Please design the bottom plate of a small nitrogen boiler under the heated and cooled table of a vacuum probe station. It closes the boiler, connects it to its tubes and support, and anchors the screws that hold the whole stage together.

All heights count from the joint with the copper boiler block above. The block is 50 mm across and has a recess of 28 mm, 1 mm deep; its cooling fins start at the recess floor. Two nitrogen tubes, 4 mm outside and 3 mm bore, come up 7.5 mm either side of the axis and end at the joint. The support tube, 23.94 mm outside, ends 3 mm below it.

Four M3 screws come down through the block on a 21.5 mm radius, at 45° to the line through the tubes. They reach 3.9 mm below the joint and pull with 280 N each, at up to 450 °C.

Inside is nitrogen at 0.5 bar gauge, outside vacuum. A shield with a 51 mm hole must drop over the plate. Quantity: 60 a year.

The screws decide the material. Copper is soft after brazing, and its threads would creep under 280 N at 450 °C; 304 holds them and can be brazed to copper. The plate is 4.5 mm thick, so the screws engage over 3.9 mm and end inside it. The threads are tapped after brazing, when no filler can run into them.

It is a turned disc of 50 mm, which passes the shield's hole with 0.5 mm all round. A pilot of 27.94 mm, 1 mm high, centres the boiler block and leaves 0.06 mm on diameter for filler. Below, a 24 mm seat 1.5 mm deep centres the support tube in the same way.

The nitrogen tubes enter flat-floored sockets of 4.1 mm, 3 mm deep. Only a 3.2 mm hole goes on through the pilot, so a tube stops at the joint and cannot slip up into the boiler during brazing.

The model, in FreeCAD:

```python
"""Cooling cover. Stainless, so that its threads hold at 450 C."""

import math

import FreeCAD as App
import Part
from FreeCAD import Vector

BRAZE_GAP = 0.06  # on diameter, between a turned end and its bored seat
LINE_Y = (-7.5, 52.5)
TUBE_SOCKET = 4.1
COOLER_D = 50
COOLER_COVER_T = 4.5
COOLER_PILOT_D = 28
COOLER_PILOT_H = 1
SUPPORT_D = 24
SUPPORT_LAP = 1.5
COOLER_PORT, COOLER_PORT_D = -LINE_Y[0], 3.2
TABLE_SCREW_R = 21.5
SIDES = (-1, 1)


def circle_of(radius, count, start=0):
    angles = [math.radians(start + 360 * k / count) for k in range(count)]
    return [Vector(radius * math.cos(a), radius * math.sin(a), 0) for a in angles]


def pair_of(x, y, z=0):
    return [Vector(x, side * y, z) for side in SIDES]


TABLE_SCREWS = circle_of(TABLE_SCREW_R, 4, 45)


def boss(d, start, end):
    return Part.makeCylinder(d / 2, end - start, Vector(0, 0, start))


def drill(places, d, depth):
    """Holes that run from each place against its z."""
    return [Part.makeCylinder(d / 2, depth, place - Vector(0, 0, depth)) for place in places]


def bore(d, start, end):
    return drill([Vector(0, 0, end)], d, end - start)


cover = boss(COOLER_D, -COOLER_COVER_T, 0)
cover = cover.fuse(boss(COOLER_PILOT_D - BRAZE_GAP, 0, COOLER_PILOT_H))

holes = bore(SUPPORT_D, -COOLER_COVER_T, SUPPORT_LAP - COOLER_COVER_T)
holes += drill(pair_of(0, COOLER_PORT), TUBE_SOCKET, COOLER_COVER_T)
holes += drill(pair_of(0, COOLER_PORT, COOLER_PILOT_H), COOLER_PORT_D, COOLER_PILOT_H)
holes += drill(TABLE_SCREWS, 3, COOLER_COVER_T)  # M3
for hole in holes:
    cover = cover.cut(hole)

result = cover.removeSplitter()
Part.show(result)
```
